Wheel rim for a classroom car, 2,000 a year, also sold as a spare. It should look bright metallic blue.

Datum: the wheel's mid-plane on the axle, outward positive, in mm.

- Drive: a brass hexagon, 12 across flats, with its end at +9 and 6 long; the end's edge is chamfered 0.5. An M4 x 8 pan-head screw (head Ø8) must enter its thread by 6.
- Tyre: rubber beads, Ø53.6 free, to be stretched about 1.5 %. They lie from 10 to 15.6 on each side and need a flange of Ø60 outside them. The tyre's sides meet the flange at ±17.
- Inside: the fixed motor mount fills a radius of 22.5 from the inner side up to -8. Screw heads reach -5.7 within a radius of 11.3.
- Loads: 0.30 N m stall torque, and knocks of 150 N at the tread.

ABS is the usual plastic for bright plating, and a clear blue lacquer over it gives the colour. At 2,000 a year a mould is justified. It opens along the axle, and two slides form the tyre's seat between the flanges.

The barrel's inside is at least 25.2 mm in radius, 2.7 mm clear of the motor mount, with a wall of 1.7 to 2 mm. The seat is 54.4 mm, which stretches the beads by 1.5 %.

The face lies toward the outer side, out of the way of the motor. Five windows leave spokes 9 mm wide between hub and barrel. The screw pulls a 2 mm disc against the hexagon's end, so its head seats at +11 and 6 mm of thread engage.

The hexagon socket is 5 mm deep with 0.2 to 0.3 mm of play and a lead-in. Its wall is about 1.5 mm thick and carries the torque, so its root is rounded, R0.8 outside and R0.5 inside.

CAD program (CadQuery, mm):

```python
"""Rim."""

import math

import cadquery as cq

RIM_D, RIM_W, FLANGE_T = 60, 34, 1.4
SEAT_D, SEAT_Z = 54.4, 13.4
RIM_STEPS = [(28.4, 1), (27, 2.1)]  # radius and depth of the steps in each flange
BARREL_R, BARREL_WAIST_R, RIM_BLEND = 25.5, 25.2, 0.3
HUB_R, HUB_Z, CONE_R, CONE_Z, DISC_T = 13, 11.2, 19.3, 8.7, 2
CONE_STEP, SPOKE_W, SPOKE_END_Z = 1, 9, 5
BOSS_D, BOSS_Z, RECESS_D, SCREW_SEAT_Z, WHEEL_HOLE_D = 13.6, 13.6, 9.6, 11, 4.3
SPOKES, RIB_T, RIB_R = 5, 1.1, 11.8
WINDOW_IN_R, WINDOW_OUT_R, WINDOW_CORNER_R = 19.8, 24.8, 1.8
HEX_AF, HEX_PLAY, HEX_DEPTH, HEX_WALL = 12, 0.3, 5, 1.5  # 12 mm model wheel hexagon
HEX_ROOT_R, HEX_FLOOR_R = 0.8, 0.5  # fillets where the socket's wall meets the disc, outside and inside
HEX_FLOOR_Z = SCREW_SEAT_Z - DISC_T


def rim_flange(way):
    """The stepped flange on one side, from the barrel's inside round to the bead seat."""
    face = RIM_W / 2
    (r1, d1), (r2, d2) = RIM_STEPS
    points = [(BARREL_R, face - d2 - 0.3), (BARREL_R + 0.3, face - d2), (r2 - 0.2, face - d2), (r2 + 0.1, face - d1), (r1 - 0.2, face - d1),
              (r1 + 0.1, face), (RIM_D / 2, face), (RIM_D / 2, face - FLANGE_T), (SEAT_D / 2, SEAT_Z)]
    return [(r, way * z) for r, z in points]


def over_corners(across_flats):
    """A hexagon's width over its corners."""
    return across_flats / math.cos(math.pi / 6)


# Screw boss, hub face, cone, spokes, barrel and the disc's back
section = [(WHEEL_HOLE_D / 2, HEX_FLOOR_Z), (WHEEL_HOLE_D / 2, SCREW_SEAT_Z), (RECESS_D / 2 - 0.1, SCREW_SEAT_Z),
           (RECESS_D / 2, BOSS_Z - 0.3), (RECESS_D / 2 + 0.3, BOSS_Z), (BOSS_D / 2 - 0.4, BOSS_Z), (BOSS_D / 2 - 0.1, BOSS_Z - 0.3),
           (BOSS_D / 2, HUB_Z), (HUB_R, HUB_Z), (CONE_R, CONE_Z), (CONE_R + 0.3, CONE_Z - CONE_STEP), (BARREL_WAIST_R, SPOKE_END_Z),
           *rim_flange(1), *reversed(rim_flange(-1)), (BARREL_WAIST_R, SPOKE_END_Z - DISC_T - 0.2),
           (CONE_R - 0.9, CONE_Z - CONE_STEP - 1.6), (CONE_R - 1.3, CONE_Z - 1.6), (HUB_R - 0.6, HEX_FLOOR_Z)]
rim = (
    cq.Workplane("XZ")
    .polyline(section)
    .close()
    .revolve(360, (0, 0), (0, 1))
    .edges("%CIRCLE")
    .filter(lambda e: abs(e.radius() - BARREL_WAIST_R) < 0.01)
    .fillet(RIM_BLEND)
)

# Hexagon socket, with a lead-in
hex_wall = (
    cq.Workplane("XY", origin=(0, 0, HEX_FLOOR_Z))
    .polygon(6, over_corners(HEX_AF + 2 * HEX_WALL + 0.2))
    .extrude(-HEX_DEPTH, taper=1)
)
socket = (
    cq.Workplane("XY", origin=(0, 0, HEX_FLOOR_Z))
    .polygon(6, over_corners(HEX_AF + HEX_PLAY - 0.08))
    .workplane(offset=0.4 - HEX_DEPTH)
    .polygon(6, over_corners(HEX_AF + HEX_PLAY + 0.02))
    .workplane(offset=-0.4)
    .polygon(6, over_corners(HEX_AF + HEX_PLAY + 0.8))
    .loft(ruled=True)
)
rim = rim.union(hex_wall).cut(socket)


def root_edges(outside):
    """The straight edges at the root of the socket's wall, outside or inside."""
    middle = (HEX_AF + HEX_WALL) / 2
    return rim.edges("%LINE").filter(
        lambda e: abs(e.Center().z - HEX_FLOOR_Z) < 0.01
        and abs(e.startPoint().z - e.endPoint().z) < 0.01
        and (math.hypot(e.Center().x, e.Center().y) > middle) == outside
    )


# The wall's root is rounded on the disc's back and on the socket's floor
rim = root_edges(True).fillet(HEX_ROOT_R)
rim = root_edges(False).fillet(HEX_FLOOR_R)

# A rib from the boss toward each spoke
rib = (
    cq.Workplane("XZ")
    .polyline([(BOSS_D / 2 - 0.6, HUB_Z - 0.2), (RIB_R + 0.4, HUB_Z - 0.2), (BOSS_D / 2 - 0.6, BOSS_Z - 0.1)])
    .close()
    .extrude(RIB_T / 2, both=True)
)
for k in range(SPOKES):
    rim = rim.union(rib.rotate((0, 0, 0), (0, 0, 1), k * 360 / SPOKES))

# Windows between the spokes
spokes = (
    cq.Workplane("XY")
    .polarArray(WINDOW_OUT_R, 0, 360, SPOKES)
    .rect(WINDOW_OUT_R, SPOKE_W)
    .extrude(CONE_Z)
)
windows = (
    cq.Workplane("XY")
    .circle(WINDOW_OUT_R)
    .circle(WINDOW_IN_R)
    .extrude(CONE_Z)
    .cut(spokes)
    .edges("|Z")
    .fillet(WINDOW_CORNER_R)
)

result = rim.cut(windows)
```
